- The piece closes a small indoor robot's body from above and carries the neck of its camera head. It is in full view.
- Datum: midway between the wheels, 22 mm under the axles; x left, y rearward, z up (mm).
- Neck: foot 25.4 × 22 with 1.4 corners and a 0.6 chamfer round its underside, centred, underside at z 29; pilot holes for 2 mm screws at x ±8.8; wires leave through a central 9 × 7 opening.
- The neck passes on up to 0.5 N m, fore and aft, when somebody forces the raised head.
- Lower shell: seam at z 22, outline y ±40 at the middle, ±45.8 at x ±41; tongue 0.9 thick, 1.5 high, 72 wide, front and rear. Its cheeks at x ±7.5 and its ledge shut in the speaker's front up to the seam. Its 2 mm screws rise 6.4 past the seam at (±34.2, −37.1), (±18.4, 34.4).
- Side frames: 2 mm plates from x ±37.5, ends of radius 15.5 about y ±27.
- Cell: 18.6 × 68 across, y 21.8, z 22.
- Speaker: 18 × 13 × 3, y 33.6, z 22, sounding rearward.
- Light guide: shoulder 3.2, tip 2.2, at (−20.5, −15.5), shoulder z 33.4.
- Yearly need: 20,000.

The neck's moment sets the main feature. The foot stands in a pocket 6 mm deep with 0.1 mm play at its floor, so the walls steady it. If the two screws took all of 0.5 N m about the foot's edge, 10.4 mm away, they would share 48 N, or 24 N each. The pocket's floor is 1.6 mm thick under their heads.

White ABS suits a visible, glossy deck, and injection moulding forms pocket, bosses and ribs together. The wall is 2 mm.

Four bosses, 4.4 mm across at the seam, have 1.6 mm pilots 7 mm deep for the screws' 6.4 mm. The pilots are cored on toward the wall, which thins the plastic there and limits sink marks on the deck.

Five slots, 1.2 mm wide at 2.6 mm pitch, let the sound out at the rear. They are open upward, so the mould forms them without a slide. Two cheeks and a ledge close the room between speaker and slots above the seam, and the lower shell's close it below.

The model, in CadQuery:

```python
"""Upper shell."""

import math
import cadquery as cq

UP = (0, 0, 1)
DOWN = (0, 0, -1)
LEFT = (1, 0, 0)
SIDES = (1, -1)  # left and right
DRAFT = 0.75
RIB, ROOT = 1.2, 0.6  # a rib's thickness, and the round in inside corners
PLAY = 0.1  # each side of a piece that is only located
BIG_PILOT, BIG_CLEAR, BIG_BOSS, PILOT_DEEP = 1.6, 2.3, 4.4, 7
LUG_PITCH = 9
LUGS_BETWEEN = 6
AXLE_Z, AXLE_Y = 22, LUGS_BETWEEN * LUG_PITCH / 2  # the axles lie at y = -AXLE_Y (sprockets) and +AXLE_Y (idlers)
COVER_R = 18.8
FRAME_X = 37.5
PLATE_T = 2
FRAME_R = 15.5
WAIST_R, WAIST_HALF, FLARE_R, BODY_HALF, SHELL_WALL = 13, 12, 75, 41, 2
LIP_R, LIP_HALF, TONGUE_H = 14, 36, 1.5
BODY_SCREWS = [(s * x, y) for x, y in ((34.2, -37.1), (18.4, 34.4)) for s in SIDES]
SEAT = 1.6
STATUS_LIGHT = (-20.5, -15.5)
PIPE_TIP, PIPE_BODY = (2.2, 2), (3.2, 2.6)  # diameter and length of a light pipe's two steps
PIPE_SEAT, PIPE_WINDOW, STATUS_SEAT_Z = PIPE_BODY[0] + 2 * PLAY, PIPE_TIP[0] + 2 * PLAY, 33.4
CELL_D = 18.6
CELL_Y = 21.8
CRADLE_X = (-26, -7.5, 7.5, 26)
CELL_ROOM = (19, 68.8)
SPEAKER, SPEAKER_Y, SPEAKER_RIM = (18, 13, 3), 33.6, 1.3
VENTS, VENT_W, VENT_PITCH = 5, 1.2, 2.6
NECK_HALF = 12.7
FOOT_HALF = 11
NECK_EDGE = 1.4
FOOT_Z = 29
FOOT_SCREW_X = 8.8
WIRE_WAY = (9, 7)


def tan(a):
    return math.tan(math.radians(a))


def pin(at, way, d, length, draft=0):
    """A round boss or hole, d across at its start, that narrows along its way (widens, if draft is negative)."""
    at, way = cq.Vector(*at), cq.Vector(*way)
    if draft:
        return cq.Solid.makeCone(d / 2, d / 2 - length * tan(draft), length, at, way)
    return cq.Solid.makeCylinder(d / 2, length, at, way)


def pad(at, size, length, draft=-DRAFT, corner=0):
    """The same with a rectangular section, always upward; size[0] lies along x."""
    grow = -length * tan(draft)
    start = cq.Sketch().rect(*size)
    end = cq.Sketch().rect(size[0] + 2 * grow, size[1] + 2 * grow)
    if corner:
        start = start.vertices().fillet(corner).reset()
        end = end.vertices().fillet(corner + grow).reset()
    end = end.moved(cq.Location(cq.Vector(0, 0, length)))
    return cq.Workplane("XY", origin=at).placeSketch(start, end).loft(ruled=True)


def waist(inset, half):
    """The body's section: x across the robot, y outward from the line through the axles."""
    return (
        cq.Sketch()
        .push([(0, WAIST_R)])
        .rect(2 * half, 2 * WAIST_R)
        .reset()
        .push([(0, WAIST_R + FLARE_R)])
        .slot(2 * WAIST_HALF, 2 * (FLARE_R + inset), mode="s")
        .reset()
    )


def round_the_axles(section):
    """A section carried over the top of both axles."""
    face = cq.Workplane("XZ", origin=(0, -AXLE_Y, AXLE_Z)).placeSketch(section)
    nose = face.revolve(90, (0, 0, 0), (1, 0, 0))
    return face.extrude(-2 * AXLE_Y).union(nose).union(nose.mirror("XZ"))


def shell_wall():
    """The plain wall of a shell, with a groove at each end that traps a side frame."""
    a, b, floor, lean = FRAME_X - PLAY, FRAME_X + PLATE_T + PLAY, FRAME_R + PLAY, 0.1
    end = [
        (a - RIB - lean, COVER_R),
        (a - RIB, LIP_R),
        (a - lean, LIP_R),
        (a, floor),
        (b, floor),
        (b + lean, LIP_R),
        (BODY_HALF - 3 * lean, LIP_R),
        (BODY_HALF + lean, COVER_R + 1.6),
        (a - RIB - lean, COVER_R),
    ]
    wall = (
        cq.Sketch()
        .polygon(end)
        .polygon([(-x, y) for x, y in reversed(end)])
        .face(waist(0, BODY_HALF), mode="i")
        .face(waist(0, a).face(waist(SHELL_WALL, a), mode="s"))
        .clean()
        .vertices(cq.selectors.BoxSelector((RIB - a, LIP_R + lean, -1), (a - RIB, FRAME_R, 1)))
        .fillet(ROOT)
        .reset()
    )
    return round_the_axles(wall)


def seam_band(outer, inner, half, height):
    """The strip between two insets along the front and rear seam."""
    band = waist(outer, half).face(waist(inner, half), mode="s")
    strip = cq.Workplane("XY", origin=(0, AXLE_Y, AXLE_Z)).placeSketch(band).extrude(height)
    return strip.union(strip.mirror("XZ"))


def speaker_room(play=0):
    """The speaker's seat; it flares behind the speaker, toward the seam."""
    length, high, thick = SPEAKER
    face, back, top = SPEAKER_Y + thick / 2 + play, SPEAKER_Y - thick / 2 - play, high / 2 + play
    return (
        cq.Workplane("YZ", origin=(0, 0, AXLE_Z))
        .polyline([(face, -top), (face, top), (back, top), (back - 0.8, 0), (back, -top)])
        .close()
        .extrude(length / 2 + PLAY, both=True)
    )


def baffle():
    """Two cheeks and a ledge, which close the room between the speaker's rim and the slots off from the rest of the body."""
    face = SPEAKER_Y + SPEAKER[2] / 2
    cheeks = [pad((x, face + 3, AXLE_Z), (RIB, 6.4), 12) for x in CRADLE_X[1:3]]
    return cheeks + [pad((0, face + 0.4, AXLE_Z + SPEAKER[1] / 2 - SPEAKER_RIM), (2 * CRADLE_X[2], 1.2), 6)]


def cell_room():
    d, length = CELL_ROOM
    return pin((-length / 2, CELL_Y, AXLE_Z + (d - CELL_D) / 2), LEFT, d, length)


def neck_pocket(wall=0):
    size = (2 * (NECK_HALF + PLAY + wall), 2 * (FOOT_HALF + PLAY + wall))
    return pad((0, 0, FOOT_Z - wall), size, 10, -0.6, NECK_EDGE + wall)


def sound_slots():
    return [pad(((k - (VENTS - 1) / 2) * VENT_PITCH, SPEAKER_Y + 6.9, AXLE_Z + 3), (VENT_W, 8), 10) for k in range(VENTS)]


fittings = neck_pocket(SEAT)
for x, y in BODY_SCREWS:
    fittings = fittings.union(pin((x, y, AXLE_Z), UP, BIG_BOSS, 18, -DRAFT))
    fittings = fittings.union(pad((x, y + math.copysign(5.5, y), AXLE_Z + 2), (RIB - 0.2, 8), 16))
fittings = fittings.union(pin((*STATUS_LIGHT, STATUS_SEAT_Z - PIPE_BODY[1]), UP, PIPE_SEAT + 2, 6, -DRAFT))
for x in CRADLE_X[1:3]:
    fittings = fittings.union(pad((x, SPEAKER_Y + 2, AXLE_Z + 4), (RIB - 0.2, 10), 10))
for x in CRADLE_X[::3]:
    fittings = fittings.union(pad((x, CELL_Y, AXLE_Z + 5), (RIB - 0.2, 20), 12))
for piece in baffle():
    fittings = fittings.union(piece)
fittings = (
    fittings.cut(seam_band(0, SHELL_WALL + PLAY, WAIST_HALF, TONGUE_H + PLAY))
    .cut(cell_room())
    .cut(speaker_room(PLAY))
    .intersect(round_the_axles(waist(SHELL_WALL / 2, BODY_HALF)))
)

shell = (
    shell_wall()
    .cut(seam_band(SHELL_WALL / 2, SHELL_WALL + 0.5, LIP_HALF + 0.2, TONGUE_H + PLAY))
    .union(fittings)
    .cut(neck_pocket())
    .cut(cq.Workplane("XY", origin=(0, 0, FOOT_Z)).rect(*WIRE_WAY).extrude(-SEAT).edges("|Z").fillet(2))
)
for s in SIDES:
    shell = shell.cut(pin((s * FOOT_SCREW_X, 0, FOOT_Z), DOWN, BIG_CLEAR, SEAT))
for x, y in BODY_SCREWS:
    shell = shell.cut(pin((x, y, AXLE_Z), UP, BIG_PILOT, PILOT_DEEP))
    shell = shell.cut(pin((x, y, AXLE_Z + PILOT_DEEP), UP, BIG_PILOT, 3.4 if y < 0 else 1.7, 3))  # cored out to the wall
shell = shell.cut(pin((*STATUS_LIGHT, STATUS_SEAT_Z), UP, PIPE_WINDOW, 4))
shell = shell.cut(pin((*STATUS_LIGHT, STATUS_SEAT_Z), DOWN, PIPE_SEAT, 4))
for slot in sound_slots():
    shell = shell.cut(slot)

result = shell
```
